Each crusher stands on two of these, one under each side plate; at 20 crushers that is 40 a year. Measure from the side plate's front edge, the machine's middle plane and the top of the foundation.

The side plate is 3,450 mm long and 88.9 mm thick. Its inner face is 660 mm from the middle and its lower edge 88.9 mm up. Upright brackets beside it stand on this part too: they reach 919 mm from the middle and lie between 135 and 3,315 mm along.

Four M48 foundation bolts stand 835 mm from the middle, at 395, 650, 2,800 and 3,055 mm. They are cast in concrete, so expect them a few millimetres off.

One side carries 46 t x 9.81 / 2 = 226 kN and some shaking at 220 rpm. The crushing force stays inside the frame. The frame is welded, and will distort.

The part is a long bearing strip with four holes, so I saw it from wide flat in S355, which welds well to the side plate. It is 3,210 mm long, 279.4 mm wide and 88.9 mm thick.

The width follows from what stands on it. Outside, it reaches 920 mm from the middle, just past the brackets. Inside, it shows 19.4 mm beyond the side plate, which gives that plate's inner weld a landing.

Pressure on the concrete is low: 226 kN / (3,210 x 279.4 mm) = 0.25 MPa.

The sole is faced and the holes drilled only after the frame has been welded and stress-relieved. So the flat is bought 100 mm thick, and facing takes the 11.1 mm that bring it down to 88.9 mm. Both feet then lie in one plane, and the two bolt rows are true to each other whatever the welding did.

The holes are 56 mm, which leaves 4 mm all round an M48 bolt for errors in the concrete. Between each hole and the outer edge 57 mm of steel remains.

The model, in FreeCAD:

```python
"""Foot. x = 0 is its mid-length, 1,725 mm from the side plate's front edge; y = 0 is its outer edge, 920 mm from the machine's middle plane, and y points outward; z = 0 is the top of the foundation."""

import FreeCAD as App
import Part
from FreeCAD import Vector

SIDE_T = 88.9
SIDES = FAR, NEAR = 1, -1
FRAME_L = 3450
SETBACK = 120
FOOT_T, FOOT_W, FOOT_OUT = SIDE_T, 279.4, 920
ANCHOR_XS, ANCHOR_Y, ANCHOR_D = (395, 650), 835, 56
ANCHOR_PLACES = [(end * (FRAME_L / 2 - x), ANCHOR_Y - FOOT_OUT) for end in SIDES for x in ANCHOR_XS]

foot_l = FRAME_L - 2 * SETBACK
foot = Part.makeBox(foot_l, FOOT_W, FOOT_T, Vector(-foot_l / 2, -FOOT_W, 0))
holes = [Part.makeCylinder(ANCHOR_D / 2, FOOT_T + 2, Vector(x, y, -1)) for x, y in ANCHOR_PLACES]
foot = foot.cut(holes)  # for M48 foundation bolts

result = foot
Part.show(result)
```
